A vacuum pump is cooled by a water pipe that lies in a groove in the base's flat underside, and this part keeps the pipe seated there. The pipe is 10 mm across, curves round the pump's axis at 80 mm radius and stands 7 mm below the face; inside it a cover's rim reaches out to 73 mm radius, outside it the face is free to 115 mm, and the bench is 32 mm down. The clips carry only the weight of pipe and water, about 2 N in all, because the pull of the hoses is taken elsewhere; cold water can make them wet with condensation, and with three on each pump we need 1,500 a year.

The load is tiny, so a Z-shaped strip with one screw is enough: a foot on the base, a riser beside the pipe and a toe across its crown. It is laser-cut from 1.5 mm 304, which condensation doesn't rust, and bent twice.

- Foot: its 4.5 mm hole for an M4 screw lies 15 mm outside the pipe's centre line, on the free part of the face.
- Step: the toe's underside is 6.5 mm above the foot's, 0.5 mm less than the pipe stands out, so that the screw presses the pipe home. With a 7 mm step the toe would only touch the pipe: bending varies by about 0.2 mm, and a step that came out high would leave the pipe loose in its groove, where it cools poorly. At 6.5 mm, even a high step has 0.3 mm left to press with. The strip takes a slight set as the screw draws it down, and goes on pressing.
- Toe: it passes the pipe's far side by 1 mm and ends at 74 mm radius, still 1 mm from the cover.
- Riser: 1 mm from the pipe, so the clip bears on the crown and doesn't push the pipe sideways.
- Bends: 1.5 mm inside radius, one sheet thickness, which 304 takes without cracking.

The strip is 12 mm wide.

The model, in CadQuery:

```python
"""Pipe clip, drawn upside down: the origin is the screw hole's centre on the base's face, z points down from the base and x towards the pump's axis."""

import cadquery as cq

CLEAR = {3: 3.4, 4: 4.5, 5: 5.5, 6: 6.6, 10: 12}
PIPE_D = 10
PIPE_SUNK = 3
CLIP_T, CLIP_W, CLIP_END, CLIP_RISER, CLIP_REACH = 1.5, 12, 6, 7.5, 15
CLIP_PRESS = 0.5  # the step is lower than the pipe by this much, so that the screw presses the pipe home

near = cq.selectors.NearestToPointSelector

rise, toe = PIPE_D - PIPE_SUNK - CLIP_PRESS, CLIP_REACH + CLIP_END
clip = (
    cq.Workplane("XZ")
    .polyline([
        (-CLIP_END, 0), (CLIP_RISER + CLIP_T, 0), (CLIP_RISER + CLIP_T, rise), (toe, rise),
        (toe, rise + CLIP_T), (CLIP_RISER, rise + CLIP_T), (CLIP_RISER, CLIP_T), (-CLIP_END, CLIP_T),
    ])
    .close()
    .extrude(CLIP_W / 2, both=True)
    # outsides of the two bends
    .edges(near((CLIP_RISER + CLIP_T, 0, 0)) + near((CLIP_RISER, 0, rise + CLIP_T)))
    .fillet(2 * CLIP_T)
    # insides of the two bends
    .edges(near((CLIP_RISER + CLIP_T, 0, rise)) + near((CLIP_RISER, 0, CLIP_T)))
    .fillet(CLIP_T)
    .faces("<Z")
    .workplane(origin=(0, 0, 0))
    .hole(CLEAR[4])
)

result = clip
```
